A double-acting air cylinder needs the tube in which its piston runs, with 10 mm lip seals and a 9.92 mm plastic wear ring, at up to 800 mm/s. Taking the front cover's shoulder as datum, the rear cover's shoulder lies at 75 mm. From each shoulder a 9.95 mm spigot stands out by 5.2 mm, inside the tube, with an O-ring sealing on the bore between 3.1 and 4.4 mm. Each spigot narrows toward its shoulder in a 40° cone that starts 2.6 mm from it, and a solid step closes the cone off. Once the tube's end is rolled in, a lip on the cover is swaged over it and holds it down on the cone. The tube must stay on under 1.2 MPa and under 50 N sideways, 80 mm from the datum. Magnetic switches strapped outside must sense the piston. The air is damp, and 20,000 a year are wanted at low cost.

Precision-drawn stainless 316 tube comes with a bore fit for the seals, so the shop only saws, faces, chamfers and polishes it. The grade resists damp and stays non-magnetic after drawing, as the switches need.

The wall is 0.5 mm. Pressure stresses it by only 1.2 × 10 / (2 × 0.5) = 12 MPa; the side load governs, with 50 × 80 / 41.4 mm³ = 97 MPa in the straight tube.

After fitting, the last 1.2 mm at each end is rolled in by 40° onto the covers' cones. This hooks the tube on without a thread, which would cut into the thin wall. The finished piece is 72.3 mm long, and its ends butt on the covers' steps. A 20° chamfer, 0.4 mm long, inside each end eases the seals in during assembly. The O-rings lie beyond the bends, on straight bore.

The part in CadQuery (millimetres):

```python
"""Barrel. Along z from the front cover's shoulder, with both ends rolled in."""

from math import cos, radians, sin, tan
import cadquery as cq

BORE = 10
STROKE = 50
SHOULDER_GAP = 25 + STROKE
TUBE_D = 11
TUBE_WALL = (TUBE_D - BORE) / 2
TUBE_LEAD_L, TUBE_LEAD_ANGLE = 0.4, 20  # eases the seals into the bore
TUBE_LEAD = TUBE_LEAD_L * tan(radians(TUBE_LEAD_ANGLE))
SEAM_ANGLE = 40
SEAM_BEND = 2.6  # from a cover's shoulder to where the tube turns in
SEAM_RUN = 1.2  # length of tube under the lip


def on_seam(down, out):
    """(distance from the shoulder, radius) of a point so far down the seam's cone and so far out from the tube's inside."""
    a = radians(SEAM_ANGLE)
    return SEAM_BEND - down * cos(a) - out * sin(a), BORE / 2 - down * sin(a) + out * cos(a)


knee = on_seam(-TUBE_WALL * tan(radians(SEAM_ANGLE / 2)), TUBE_WALL)
end = [on_seam(0, 0), on_seam(SEAM_RUN - TUBE_LEAD_L, 0), on_seam(SEAM_RUN, TUBE_LEAD), on_seam(SEAM_RUN, TUBE_WALL), knee]
barrel = (
    cq.Workplane("XZ")
    .polyline([(r, s) for s, r in end] + [(r, SHOULDER_GAP - s) for s, r in end[::-1]])
    .close()
    .revolve(360, (0, 0, 0), (0, 1, 0))
)

result = barrel
```
